Between a seam welder's two 16 mm lower-arm sides, 188.2 mm apart, a top plate is needed to seat the lower wheel's trough and current bar. With u forward from the column, x from the centre plane and z from the floor, the sides' top edges climb from z 264 at u 0 to z 629 at u 1,611 and run level to a nose plate at u 1,849; the wheel presses down with 7.85 kN at u 1,850, a prop stands at u 1,012, where the sides are 162 deep, and the wheels must line up within 0.5 mm. The level end takes M12 screws at x ±57, u 1,672 and 1,767, and M6 at x -85, u 1,809 and 1,835, and beside the 150 wide bar a 14 mm hose dives toward the column at x -85, 40° below level, crossing z 629 at u 1,722; 30 a year.

The plate closes the arm's top and works as its flange. At the prop it nearly doubles the second moment of the two sides. I cut it from 15.88 mm S235 and bend it once by 12.8°, with a 32 mm inside radius, so slope and seat are one piece.

Welding distorts the arm, and the wheel's alignment starts from this seat. The level end is therefore welded in 1.5 mm proud of the sides and milled flush at z 629 afterwards. That leaves 14.4 mm, or 1.2 diameters of thread for the M12 screws. They are tapped after milling, so their positions do not suffer from the welding either.

The hose has to pass between the bar's edge and the side plate. A notch 18 mm deep and 55 mm long in the left edge gives it 2 mm on each side. The length is needed because the hose crosses the plate at a slant.

The model, in build123d:

```python
"""Lower arm deck; y runs back toward the column, so y = -u."""

from math import atan2, cos, sin, tan
from build123d import *

UP = (0, 0, 1)
RIGHT = (1, 0, 0)
BACK = (0, 1, 0)
SIDES = (1, -1)
CUT = Mode.SUBTRACT


def at(x=0, y=0, z=0, way=UP, x_dir=None):
    """A place on a face, with its own z pointing out of that face."""
    return Location(Plane((x, y, z), x_dir or (RIGHT if abs(way[0]) < 0.9 else BACK), way))


def span(width, middle=0):
    return middle - width / 2, middle + width / 2


T16 = 15.88
T19 = 19.05
SEAT_STOCK = 1.5  # milled off the lower head's seat after welding
KNEE_W, KNEE_TIP_Y = 220, -1865
KNEE_TOP = [(0, 264), (-1611, 629), (KNEE_TIP_Y, 629)]
KNEE_RISE = atan2(KNEE_TOP[1][1] - KNEE_TOP[0][1], -KNEE_TOP[1][0])
RAM_Y = -1850  # the throat
TROUGH_SCREWS = [(s * 57, y) for s in SIDES for y in (83, 178)]
BAR_STOP, BAR_STOP_SCREWS = (20, 70, 33), (30, 56)
BAR_W = 150
BAR_R = 32
BATH_NOTCH = ((-KNEE_W / 2, -BAR_W / 2 - 1), (-1740, -1685))  # in the lower arm's deck, for the bath's hose


def drill(d, depth, *places):
    with Locations(*places):
        Cylinder(d / 2, depth, align=(Align.CENTER, Align.CENTER, Align.MAX), mode=CUT)


def outline(points, plane=Plane.XY):
    """A closed sketch through (u, v) or (u, v, corner radius)."""
    with BuildSketch(plane) as sketch:
        Polygon(*[p[:2] for p in points], align=None)
        for u, v, radius in [p for p in points if len(p) == 3 and p[2]]:
            fillet(sketch.vertices().sort_by_distance((u, v, 0))[0], radius)
    return sketch.sketch


def oblong(u, v, radius=0):
    return [(u[0], v[0], radius), (u[1], v[0], radius), (u[1], v[1], radius), (u[0], v[1], radius)]


def along_x(points, x, mode=Mode.ADD):
    extrude(outline(points, Plane.YZ.offset(min(x))), abs(x[1] - x[0]), dir=RIGHT, mode=mode)


def along_z(points, z, mode=Mode.ADD):
    extrude(outline(points, Plane.XY.offset(min(z))), abs(z[1] - z[0]), dir=UP, mode=mode)


def folded(middle, t, radius):
    """The section of a bent plate, from the corners of its middle line and its inside radius."""
    points = [Vector(*p[:2]) for p in middle]
    ways = [(b - a).normalized() for a, b in zip(points, points[1:])]
    faces = {1: [], -1: []}
    for given, point, a, b in zip(middle, points, ways[:1] + ways, ways + ways[-1:]):
        mitre, turn = Vector(-a.Y - b.Y, a.X + b.X) / (1 + a.dot(b)), a.cross(b).Z
        inside = given[2] if len(given) == 3 else radius
        for side in SIDES:
            corner = point + mitre * (side * t / 2)
            faces[side].append((corner.X, corner.Y, 0 if abs(turn) < 1e-9 else inside if turn * side > 0 else inside + t))
    return faces[1] + faces[-1][::-1]


def below_knee(depth, tip_y=KNEE_TIP_Y):
    """The line that runs depth under the lower arm's top."""
    (_, root), (knee_y, level), _ = KNEE_TOP
    return [(0, root - depth / cos(KNEE_RISE)), (knee_y - depth * tan(KNEE_RISE / 2), level - depth), (tip_y, level - depth)]


def lower_arm_deck_plate():
    """As it is welded in: the level end stands proud of the arm's sides."""
    root, knee, tip = below_knee(T16 / 2, KNEE_TIP_Y + T16)
    short, level = T16 / 2 * sin(KNEE_RISE), knee[1] + SEAT_STOCK
    with BuildPart() as part:
        along_x(folded([(-short, root[1] + short * tan(KNEE_RISE)), (knee[0] - SEAT_STOCK / tan(KNEE_RISE), level), (tip[0], level)], T16, BAR_R), span(KNEE_W - 2 * T16))
        along_z(oblong(*BATH_NOTCH, 8), span(2 * T16, level), CUT)
    return part.part


def seat_threads():
    """As (size, places)."""
    level = KNEE_TOP[2][1]
    return [(12, [at(x, RAM_Y + y, level) for x, y in TROUGH_SCREWS]), (6, [at(-(BAR_W + BAR_STOP[0]) / 2, KNEE_TIP_Y + y, level) for y in BAR_STOP_SCREWS])]


with BuildPart() as part:
    add(lower_arm_deck_plate())
    split(bisect_by=Plane.XY.offset(KNEE_TOP[2][1]), keep=Keep.BOTTOM)
    for d, places in seat_threads():
        drill(d, T19, *places)

result = part.part
```
